- Job: close a round 292 mm service opening in the port flank of a flooded underwater vehicle, flush with the skin.
- Datum: the opening's centre, with x toward the nose and height upward.
- It rests on two standoffs whose outer ends lie 12.7 mm below the skin's surface. M5 countersunk screws go through them at x = −100 and +100.
- A stop key with a 14 mm stem is pulled out by hand at x = −56, height 0.
- A towing eye stands through at x = 0, height 50. It is 50 mm long and 10 mm thick, and takes a shackle.
- The opening's edge drifts up to 12.5 mm as the skin shrinks.
- Plastics shorten 0.85% at depth and grow 0.4% in the sun.
- 12 a year; no load but water flow and hands.

I rout a flat disc from 12.7 mm ABS, so it lies flush on the standoffs. A laser would melt and char ABS this thick, and the fumes are poisonous. Its diameter is 266 mm. That leaves a 13 mm gap all round, more than the 12.5 mm by which the opening's edge drifts.

Two tight screw holes would fight the plastic: over 200 mm it shortens by 1.7 mm and grows by 0.8. So the aft hole is round and fixes the disc, while the fore one is a countersunk slot. The slot runs 2 mm outward and 1 mm inward from the screw's nominal place, and a 90-degree cutter follows its whole length for the countersink.

The key passes a 22 mm hole with 4 mm round its stem. The towing eye gets a 70 by 50 mm slot, which leaves 10 mm at its ends and 20 mm at its sides for the shackle.

The part in build123d (millimetres):

```python
"""Key cover. The stop key and the towing eye stand through it.

The origin is the opening's centre, on the cover's inner face. X points to the nose, Y down and Z out of the vehicle, so a height of 50 is y = -50.
"""

from build123d import *

SKIN = 12.7
COVER_X = 4765
COVER_D = 266
COVER_SCREWS = 200
COVER_SLOT = (-1, 2)
PAD_EYES = ((1270, 0), (COVER_X, 50))
PAD_EYE_SLOT = (70, 50)
SWITCH_X = COVER_X - 56
CLEAR = {2.5: 2.9, 3: 3.4, 4: 4.5, 5: 5.5, 6: 6.6, 8: 9, 10: 11, 12: 13.5}
SUNK_HEAD = 1.12                                    # radius of an ISO 10642 head, in diameters of its screw


def contour(points):
    return Face(Wire.make_polygon([(r, 0, z) for r, z in points]))


def sink(piece, outline, **hole):
    """Cuts a hole at each current place, and notes it on the piece for the drilling programs."""
    for place in Locations(Location()).locations:
        piece.__dict__.setdefault("holes", []).append(dict(hole, at=place.position, along=-Plane(place).z_dir))
    add(Solid.revolve(contour([(0, outline[0][1]), *outline]), 360, Axis.Z), mode=Mode.SUBTRACT)


def drilled(piece, d, depth, blind=False, ream=False, sunk=0, run_out=0):
    """A plain hole; sunk is the size of the ISO 10642 screw whose head lies in it, and the countersink goes on run_out above that head."""
    mouth = [(SUNK_HEAD * sunk + run_out, run_out), (d / 2, d / 2 - SUNK_HEAD * sunk)] if sunk else [(d / 2, 0)]
    sink(piece, [*mouth, (d / 2, -depth), (0, -depth - (0.3 if ream else 0.18) * d * blind)], d=d, depth=depth, blind=blind, ream=ream, sunk=2 * SUNK_HEAD * sunk)


def finished(piece):
    piece.part.holes = getattr(piece, "holes", [])
    return piece.part


keyed = True

with BuildPart() as p:
    with BuildSketch():
        Circle(COVER_D / 2)
        if keyed:
            with Locations((SWITCH_X - COVER_X, 0)):
                Circle(11, mode=Mode.SUBTRACT)
            with Locations((PAD_EYES[1][0] - COVER_X, -PAD_EYES[1][1])):
                SlotOverall(*PAD_EYE_SLOT, mode=Mode.SUBTRACT)
    extrude(amount=SKIN)
    with Locations((-COVER_SCREWS / 2, 0, SKIN)):
        drilled(p, CLEAR[5], SKIN, sunk=5)
    with BuildSketch(), Locations(((COVER_SCREWS + sum(COVER_SLOT)) / 2, 0)):
        SlotCenterToCenter(COVER_SLOT[1] - COVER_SLOT[0], CLEAR[5])
    extrude(amount=SKIN, mode=Mode.SUBTRACT)
    chamfer(p.edges(Select.LAST).group_by(Axis.Z)[-1], SUNK_HEAD * 5 - CLEAR[5] / 2)

result = finished(p)
```
